Two of these, bolted face to face, hang the upper jaw of a pipe vise on its screw, lift it, and keep it from turning against about 5 N m; the clamp force passes from screw to jaw directly. With the middle of the jaw's back edge as datum, the jaw is a plate 10 mm thick and 61.4 mm wide with 9 mm holes 13 mm either side and 16 mm below; the screw ends in a button 17 mm across and 5 mm high standing on that edge, under a 14 mm neck, and its thread begins 17 mm up. Guides 13.6 mm thick run vertically from 31 to 35 mm out on both sides, and thicken beyond that through a 2 mm radius. At the lowest point, lower jaws come up to 24 mm below the datum at 17 mm out and 16.5 mm below at 29 mm out. The yearly need is 10,000.

Since the clamp force bypasses it, this piece can be a thin casting. I make it in ductile iron, sand cast and painted, and shape it so that two from one pattern fit together when one is turned round the screw's axis.

Each half has a cheek 6.5 mm thick beside the jaw. Its ends are cut back to 4.5 mm, and the pair then forms 14 mm channels that straddle the guides with 0.2 mm a side. Above the jaw, a hump holds half of the button's pocket, with 0.4 mm of play under the lip that lifts the crosshead. The top ends 13 mm up, clear of the thread. The joint faces stop 0.2 mm apart, so the M8 bolts squeeze the jaw and not the joint. Their 8.4 mm holes have seats sunk 1 mm. The lower edge rises toward the ends to clear the lower jaws.

The part in CadQuery (millimetres):

```python
"""Crosshead half. Z runs up the screw's axis; the middle of the jaw's back edge is at (0, 0, 83)."""

import math
import cadquery as cq

DRAFT = 2
STOCK = 1.5
SCREW_TIP = 83
NECK_D = 14
BUTTON_D = 17
BUTTON_H = 5
THROAT = 62
GUIDE_T = 13.6
JAW_T = 10
CLOSE_HOLE = 8.4
FLANK_PLAY = 0.3
UPPER_BOLT_X = 13
UPPER_BOLT_Z = 67
UPPER_W = THROAT - 2 * FLANK_PLAY
HEAD_T, HEAD_TOP, HUMP_W = 23, 96, 40
CHEEK = [(13.5, HEAD_TOP, 12), (20.5, 89.5, 10), (35, 86, 9), (35, 68.5, 3), (23, 66, 3), (18, 59.5, 6), (8, 59.5, 6), (3, 62, 5)]
HUMP = [(13.5, HEAD_TOP, 12), (20.5, 89.5, 10), (21, SCREW_TIP - STOCK, 2)]
SWIVEL_PLAY, POCKET_W, JOINT_GAP = 0.4, 6, 0.2  # the gap lets the bolts squeeze the jaw
CHANNEL_W = GUIDE_T + 0.4  # between the ends of the cheeks, where they straddle the guides
SPOT_D, SPOT_DEPTH = 16, 1  # sunk seats bring full thread through the nuts


def flipped(corners):
    return [(-x, *rest) for x, *rest in reversed(corners)]


def both_sides(corners):
    return corners + flipped(corners)


def outline(workplane, corners):
    """A closed wire through corners (x, y, radius)."""
    points = [cq.Vector(x, y) for x, y, _ in corners]
    for i, (_, _, radius) in enumerate(corners):
        corner = points[i]
        back = (points[i - 1] - corner).normalized()
        ahead = (points[(i + 1) % len(points)] - corner).normalized()
        half_angle = back.getAngle(ahead) / 2
        reach = radius / math.tan(half_angle)
        start = corner + back * reach
        middle = corner + (back + ahead).normalized() * (radius / math.sin(half_angle) - radius)
        end = corner + ahead * reach
        if i == 0:
            workplane = workplane.moveTo(start.x, start.y)
        else:
            workplane = workplane.lineTo(start.x, start.y)
        workplane = workplane.threePointArc((middle.x, middle.y), (end.x, end.y))
    return workplane.close()


def drafted(workplane, corners, height, angle=DRAFT):
    """A cast form that rises from an outline on a workplane, with draft."""
    return outline(workplane, corners).extrude(height, taper=angle)


def crosshead_casting():
    parting = JAW_T / 2 - STOCK
    plane = cq.Workplane("XZ", origin=(0, -parting, 0))
    cheeks = drafted(plane, both_sides(CHEEK), HEAD_T / 2 - parting).faces("<Y").edges().fillet(1.5)
    hump = drafted(cq.Workplane("XZ", origin=(0, -parting, 0)), both_sides(HUMP), JAW_T / 2)
    return cheeks.union(hump.mirror("XZ", (0, -parting, 0)))


def make_crosshead_half():
    beyond_joint = (
        cq.Workplane("XZ", origin=(0, -JOINT_GAP / 2, 0))
        .rect(4 * UPPER_W, 4 * UPPER_W)
        .extrude(-JAW_T)
    )
    # Room for the upper jaw
    jaw_room = (
        cq.Workplane("XZ")
        .center(0, SCREW_TIP - UPPER_W / 2)
        .rect(2 * UPPER_W, UPPER_W)
        .extrude(JAW_T / 2)
    )
    # Channels for the guides
    channels = (
        cq.Workplane("XZ")
        .center(0, SCREW_TIP)
        .rarray(HUMP_W + UPPER_W, 1, 2, 1)
        .rect(UPPER_W, UPPER_W)
        .extrude(CHANNEL_W / 2)
    )
    # Half of the neck's seat, and a pocket for the button and its grease
    neck = cq.Workplane("XY", origin=(0, 0, SCREW_TIP)).circle(NECK_D / 2 + SWIVEL_PLAY).extrude(HEAD_T)
    pocket = (
        cq.Workplane("XZ")
        .center(0, SCREW_TIP + BUTTON_H + SWIVEL_PLAY - POCKET_W / 2)
        .slot2D(BUTTON_D + POCKET_W, POCKET_W)
        .extrude(BUTTON_D / 2 + SWIVEL_PLAY)
    )
    return (
        crosshead_casting()
        .cut(beyond_joint)
        .cut(jaw_room)
        .cut(channels)
        .cut(neck)
        .cut(pocket)
        .copyWorkplane(cq.Workplane("XZ", origin=(0, -HEAD_T / 2, 0)))
        .pushPoints([(-UPPER_BOLT_X, UPPER_BOLT_Z), (UPPER_BOLT_X, UPPER_BOLT_Z)])
        .cboreHole(CLOSE_HOLE, SPOT_D, SPOT_DEPTH)
    )


result = make_crosshead_half()
```
